Mechanics reach the starter and the gearbox filler of a tracked machine through an opening in the top of its hood. We want a lid for it, level with the surrounding 2 mm sheet; 300 a year.

Datum: the opening's left rear corner. The opening is 418 mm wide between two fixed ledges. From front to rear it has 524 mm, up to the middle of a 2 mm gap to the next lid. Beneath the rear edge is a steel hoop that reaches 5 mm in from the datum; beneath the front edge, another hoop and the front panel together support the last 10 mm.

Two hinges on the right are centred 88 and 373 mm forward, each with three 4 mm rivets 32 mm apart, 402 mm from the left. Two latches on the left are centred 116 and 436 mm forward, each with two rivets 38 mm apart, 23 mm from the left.

The hood gives this lid support along both ends and holds it at two points on each long side. So a flat sheet is stiff enough, and I leave out folded edges, which would foul the hoops. It is laser-cut from 2 mm DC01, the same thickness as the ledges, and painted.

At 414 mm wide it leaves 2 mm to each ledge. It is 523 mm long, so it rests 4 mm on the rear hoop and 10 mm at the front. It weighs 0.414 × 0.523 × 0.002 × 7,850 = 3.4 kg, an easy lift with one hand.

Ten 4.2 mm holes take the rivets: six for the hinges, 14 mm from the right edge, and four for the latches, 21 mm from the left edge. The corners have a 3 mm radius, so they do not cut the mechanic who leans over them.

CAD program (build123d, mm):

```python
"""Front lid. x to the right, y forward, z up from its underside; the opening's left rear corner is at x = -149, y = 1027."""

from build123d import *

SHEET = 2
HOOD_X = (-218, 338)
HOOD_Y = (196, 1551)
HOOD_R = 43
HOOD_LEDGE = 24
HOOD_MID, HOOD_HALF = sum(HOOD_X) / 2, (HOOD_X[1] - HOOD_X[0]) / 2
LID_GAP = 2
LID_HALF = HOOD_HALF - HOOD_R - SHEET - HOOD_LEDGE - LID_GAP
LID_SEAM = 1027
LID_Y = {"rear": (HOOD_Y[0], LID_SEAM - LID_GAP / 2), "front": (LID_SEAM + LID_GAP / 2, HOOD_Y[1])}
HINGE_YS, LATCH_YS = {"rear": (288, 573, 892), "front": (1115, 1400)}, {"rear": (405, 813), "front": (1143, 1463)}
HINGE_X, LATCH_X = HOOD_MID + LID_HALF + LID_GAP / 2, HOOD_MID - LID_HALF - LID_GAP / 2
HINGE_HOLES = [(15, -32), (15, 0), (15, 32)]
LATCH_HOLES = [(22, -19), (22, 19)]
RIVET_HOLE = 4.2


def outline(points, radius=0):
    face = Face(Wire.make_polygon(points))
    if face.normal_at().Z < 0:
        face = Face(Wire.make_polygon(points[::-1]))
    return face.fillet_2d(radius, face.vertices()) if radius else face


def between(x, y, radius=0):
    return outline([(x[0], y[0]), (x[1], y[0]), (x[1], y[1]), (x[0], y[1])], radius)


def pierce(diameter, points):
    add([Face(Wire.make_circle(diameter / 2, Plane((*p, 0)))) for p in points], mode=Mode.SUBTRACT)


def plate(face, thickness, *holes):
    """A flat piece with round holes, given as (diameter, centres)."""
    with BuildPart() as piece:
        with BuildSketch():
            add(face)
            for diameter, centres in holes:
                pierce(diameter, centres)
        extrude(amount=thickness)
    return piece.part


def lid_rivets(name):
    return [(HINGE_X - u, y + v) for y in HINGE_YS[name] for u, v in HINGE_HOLES] + [(LATCH_X + u, y + v) for y in LATCH_YS[name] for u, v in LATCH_HOLES]


result = plate(between((HOOD_MID - LID_HALF, HOOD_MID + LID_HALF), LID_Y['front'], 3), SHEET, (RIVET_HOLE, lid_rivets('front')))
```
